Inside the head of a hand wrench, a worm turns on a pin that nobody will ever take out. Depths are from the mouth of the pin's hole, where the pin must end flush.

- The hole: 11 mm across to a depth of 15 mm, then 10 mm, ending blind in a 118° drill cone that starts at 68.5 mm. The steel is at 45 HRC.
- The walls that hold the pin end at 23.5 mm and begin again at 58.5 mm; the worm, with a 10 mm bore, and a spring of 11.2 mm inside diameter lie between.
- At the wrench's proof load the rack pushes the worm sideways with about 16 kN, and its 43.3 kN thrust, off the pin's axis, tries to tilt the worm.
- The pin must not work loose when the tool is knocked or dropped, and must go in with one push.
- Rain and mud; 20,000 a year, as cheap as possible.

A pin that is never removed needs no thread or screw slot. This one is cold headed from 16MnCr5, with a straight knurl rolled on its head, then case-hardened and plated. The hard case lets the knurl cut into a 45 HRC seat, and the core stays tough.

The shank is 9.85 mm, so it passes the worm freely and bears in both walls. Even with all 16 kN on one section of 76 mm², the shear is about 210 MPa. Bending from the worm's tilt is still to be tested.

The head is 13 mm long. Its first part is plain, at 10.9 mm, and guides the pin into the seat. The last 11 mm carry the knurl, 11.1 mm over the crests, so it bites by 0.1 mm on the diameter.

The pin is 70 mm long, and its tip tapers at the drill's angle to a 5 mm flat. Pressed home, the tip stops on the cone of the hole, which leaves the head flush without any measuring.

The model, in CadQuery:

```python
"""Worm pin."""

from math import radians, tan
import cadquery as cq

PIN_HEAD_D = 11
BORE_D, PIN_PLAY, HEAD_PLAY = 10, 0.15, 0.1  # the shank bears in both walls
PIN_L, PIN_TIP_D, DRILL_POINT = 70, 5, 118  # pressed home, the pin's pointed tip stops on the cone of its blind hole
PIN_HEAD_L = 13
PIN_CHAMFER = 0.4
PIN_KNURL_L, PIN_TIGHT = 11, 0.1  # a case-hardened straight knurl bites in the reamed seat; it is drawn smooth over its crests


def slope(angle):
    return tan(radians(angle))


POINT = slope(90 - DRILL_POINT / 2)


def pin_profile():
    """Radius and height, from the tip to the knurled head."""
    shank, head, knurl = (BORE_D - PIN_PLAY) / 2, (PIN_HEAD_D - HEAD_PLAY) / 2, (PIN_HEAD_D + PIN_TIGHT) / 2
    shoulder, band, edge, tip = PIN_L - PIN_HEAD_L, PIN_L - PIN_KNURL_L, PIN_CHAMFER, PIN_TIP_D / 2
    return [(0, 0), (tip, 0), (shank, (shank - tip) * POINT), (shank, shoulder), (head, shoulder + 2 * edge),
            (head, band - edge), (knurl, band), (knurl, PIN_L - edge), (knurl - edge, PIN_L), (0, PIN_L)]


pin = cq.Workplane("XZ").polyline(pin_profile()).close().revolve(360, (0, 0), (0, 1))

result = pin
```
